- Job: hold apart the inner rings of the two bearings in a drone's rotor motor.
- Shaft: 12 mm, running through it.
- Bearings: 6001; inner rings 17.1 mm outside, with seals beyond that. The facing sides are 21 mm apart, set by a spacer between the outer rings.
- That outer spacer has a 25 mm bore and stands still, while this part turns at up to 4,450 rpm.
- Load: an M5 screw at the shaft's end clamps the stack with about 4 kN; rotor lift adds up to 179 N.
- Sealed from spray by the bearings.
- Quantity: 2,400 a year.

The length matters most: at 21 mm it matches the outer spacer, so that clamping the inner rings doesn't load the balls sideways. Both faces must be square, which makes this a lathe job from aluminium tube.

The bore is 12.1 mm, so it slides over the shaft without steering it. The outside is 15.5 mm, which stays on the inner rings' faces, 0.8 mm short of the seals, and leaves 4.75 mm all round to the standing spacer.

That gives 74 mm2 of end face. The 4 kN clamp presses on it with 54 MPa, well within 6061-T6, so steel would only add mass. The part is a plain ring with nothing to orient at assembly.

The part in build123d (millimetres):

```python
"""Shaft spacer."""

from build123d import *

SPIGOT_H = 1.5
POST_H = 37
POST_LIP = 1.5
BEARING_BORE = 12
BEARING_W = 8
TOP_BEARING_Z = POST_H - POST_LIP - BEARING_W
SPACER_L = TOP_BEARING_Z + SPIGOT_H - BEARING_W
INNER_SPACER = (15.5, BEARING_BORE + 0.1)


def outline(points, plane=Plane.XY):
    """A face through corners (x, y), or (x, y, radius) where they are rounded."""
    with BuildSketch(plane) as face:
        Polygon(*(p[:2] for p in points), align=None)
        for x, y, *radius in points:
            if radius:
                fillet(face.vertices().sort_by_distance((x, y, 0))[0], radius[0])
    return face.sketch


def turned(profile, mode=Mode.ADD):
    """Revolves corners (r, z) about z."""
    revolve(outline(profile, Plane.XZ), Axis.Z, mode=mode)


def tube(d, bore, z0, z1):
    turned([(bore / 2, z0), (d / 2, z0), (d / 2, z1), (bore / 2, z1)])


with BuildPart() as spacer:
    tube(*INNER_SPACER, 0, SPACER_L)

result = spacer.part
```
